On our band saw the blade returns upward through a channel in the column. The side facing the work is still open between the lower housing and the upper arm, and needs closing.

Datum: floor z = 0, x toward the column, y toward the operator. The frame's throat face is x = 134, and your piece mustn't stand proud of it, because boards pass there. The blade runs at x = 139.5 to 140.2, and y = 115 to 141. The channel's floor is at y = 100, its far wall at x = 144 and its front at y = 158. The lower housing's deck is at z = 918 and the arm's underside at z = 1,390.

The blade must still slip in from the front. The neighbours are mild steel, welded. Boards and hands will knock against the piece. We build 3,000 saws a year.

A flat strip does this, 58 mm wide and 512 mm long, laser-cut from 2.66 mm S235 and welded in. Its outer face lies flush with the throat at x = 134. Its rear edge stands on the channel's floor at y = 100, and its front edge ends level with the column at y = 158.

The thickness is limited from inside: 2.66 mm leaves 2.8 mm to the running blade. By itself it also leaves a slit of 7.3 mm to the far wall.

A slit that wide lets a fingertip too near the running teeth. ISO 13857 asks for 20 mm behind a slot of 6 to 8 mm, and the blade's front edge at y = 141 lies only 17 mm behind it, 3 mm short. So a steel bar 10 mm wide and 2 mm thick, as long as the cover, lines the inside of its front edge. The slit is then 5.3 mm, for which 10 mm is enough; the 0.65 mm blade still slips in easily from the front, and runs 7 mm behind the bar. The bar is too narrow for sound spot welds, so short stitches along its rear edge hold it, made before the cover goes in.

The strip runs 20 mm past the deck and 20 mm past the arm's underside, so that no gap opens at either end. Both long edges at the slit are broken 0.4 mm, because fingers guide the blade in there.

CAD program (OpenSCAD, mm):

```openscad
// Channel cover. The lip of the blade's slit has its edges broken.
// A bar, stitch-welded inside the front edge, keeps fingertips out of the slit.

$fn = 96;

WALL_T = 2.66;
EDGE_BREAK = 0.4;  // on cut edges that a hand meets
THROAT_X = 134;
CHANNEL_Y = 100;
FRONT_Y = 158;
SILL_Z_THROAT = 1390;
LIP = 20;
DECK_Z = 918;
SLIT_BAR_W = 10;
SLIT_BAR_T = 2;  // leaves a slit of 5.3 to the channel's far wall

module channel_cover_profile() {
    x0 = THROAT_X;
    x1 = THROAT_X + WALL_T;
    x2 = x1 + SLIT_BAR_T;
    polygon([
        [x0, CHANNEL_Y],
        [x1, CHANNEL_Y],
        [x1, FRONT_Y - SLIT_BAR_W],
        [x2, FRONT_Y - SLIT_BAR_W],
        [x2, FRONT_Y - EDGE_BREAK],
        [x2 - EDGE_BREAK, FRONT_Y],
        [x0 + EDGE_BREAK, FRONT_Y],
        [x0, FRONT_Y - EDGE_BREAK]
    ]);
}

module channel_cover() {
    translate([0, 0, DECK_Z - LIP])
        linear_extrude(height = SILL_Z_THROAT - DECK_Z + 2 * LIP)
            channel_cover_profile();
}

channel_cover();
```
